Beside a hood on a machine table, air-driven parts reach 230 mm out from the hood's side wall and 75 mm above the table. They need a fixed guard that comes off only with a tool. It must also close an opening in that wall, 247 mm wide and 95 mm high from the table, whose front edge is 3 mm behind the guard's front face. Measured from the wall, the table has M5 threads at 40 and 445 mm, in two rows 322 mm apart, the front one 11 mm ahead of that face. A separate plate closes the far end. One person lifts the guard by a handle with M5 screws at 128 mm pitch. Two a year, indoors.

An arch folded from one piece of 1.5 mm DC01 covers the mechanism with four bends and no seam along its length. It is 485 mm long, 300 mm deep and 165 mm high, which clears the 75 mm parts and leaves room for their tubes.

Both lower edges turn outwards as 18 mm flanges. They put the screws outside, where a key reaches them from above, and stiffen the long edges. Four 6 mm holes give the M5 screws 0.5 mm of play all round, enough for a folded piece.

The handle's two 5.5 mm holes are in the middle of the front wall, 85 mm up. With the end plate and the handle the guard weighs 4.4 kg, which one person can lift. Its weight lies 150 mm behind the front wall, so it tips if it hangs from the handle alone: the other hand must hold the rear flange. The inner bend radius equals the sheet's thickness.

The part in CadQuery (millimetres):

```python
"""Right cover. The origin lies on the table, in the middle of the cover's length and depth: the hood's wall is at x = -242.5, the front face at y = -150."""

import cadquery as cq

CLEAR = {3: 3.4, 4: 4.5, 5: 5.5, 6: 6.6, 8: 9, 10: 11}  # ISO 273 medium
SHEET = 1.5
COVER_Y, COVER_H, COVER_FLANGE = (235, 535), 165, 18
COVER_D = COVER_Y[1] - COVER_Y[0]
RIGHT_COVER_L, COVER_SCREW_END, COVER_SCREW_Y = 485, 40, COVER_D / 2 + 11
HANDLE_PITCH, HANDLE_Z = 128, 85


def cover_arch(length):
    """The folded sheet with its screw holes: each bend has the inner radius SHEET."""
    half, foot = COVER_D / 2, COVER_D / 2 + COVER_FLANGE
    inner, outer = SHEET, 2 * SHEET
    return (
        cq.Workplane("YZ")
        .moveTo(0, COVER_H)
        .hLineTo(half - outer)
        .tangentArcPoint((outer, -outer))
        .vLineTo(SHEET + inner)
        .tangentArcPoint((inner, -inner))
        .hLineTo(foot)
        .vLineTo(0)
        .hLineTo(half + inner)
        .tangentArcPoint((-outer, outer))
        .vLineTo(COVER_H - outer)
        .tangentArcPoint((-inner, inner))
        .hLineTo(0)
        .mirrorY()
        .extrude(length / 2, both=True)
        .copyWorkplane(cq.Workplane("XY", origin=(0, 0, SHEET)))
        .rarray(length - 2 * COVER_SCREW_END, 2 * COVER_SCREW_Y, 2, 2)
        .hole(6, SHEET)
    )


cover = (
    cover_arch(RIGHT_COVER_L)
    .copyWorkplane(cq.Workplane("XZ", origin=(0, -COVER_D / 2, HANDLE_Z)))
    .pushPoints([(-HANDLE_PITCH / 2, 0), (HANDLE_PITCH / 2, 0)])
    .hole(CLEAR[5], SHEET)
)

result = cover
```
